- Floating platform for a drone's flight controller, which must feel little of the rotors' shaking. The slowest rotor speed in flight is 92 turns a second; every rocking motion should stay below half of that.
- The controller is 38 × 38 mm, 25 g, and stuck on with adhesive tape at the centre.
- Four hollow rubber balls carry the platform, 24 mm from the centre, at 0° and every 90°. Each gives 0.37 N/mm. Its 5 mm neck snaps into a sheet 2 mm thick, and its 8 mm lip shows on top.
- Cables pass round the edge; stay within a 100 mm circle.
- 500 a year.

Soft balls alone don't settle the rocking; the platform's width does. Two balls at 24 mm to each side give 2 × 370 × 0.024² = 0.43 N m/rad. A 70 mm square plate of 2 mm phenolic laminate weighs 12.5 g and, with the controller, has an inertia of about 9 × 10⁻⁶ kg m². By that stiffness alone it rocks at about 35 Hz, under the 46 Hz limit. A 60 mm plate would weigh less but rock at about 40 Hz, with too little in hand for the balls' sideways stiffness.

Its corners are rounded by 8 mm, so it turns within a 93 mm circle and the cables get by. The four 5 mm holes lie on the centre lines, where the balls' lips clear the controller's sides by 1 mm. There is a 20 mm window in the middle. The plate is routed, so it needs no tool of its own.

CAD program (OpenSCAD, mm):

```openscad
// Damper plate.

$fn = 96;

SHEET = 2;
DAMPER_NECK = 5;
DAMPER_R = 24;
DAMPER_PLATE = 70;
DAMPER_WINDOW = 20;
CORNER_R = 8;

module rounded_square(size, r) {
    offset(r = r)
        square(size - 2 * r, center = true);
}

linear_extrude(height = SHEET)
    difference() {
        rounded_square(DAMPER_PLATE, CORNER_R);
        for (k = [0:3])
            rotate(90 * k)
                translate([DAMPER_R, 0])
                    circle(d = DAMPER_NECK);
        circle(d = DAMPER_WINDOW);
    }
```
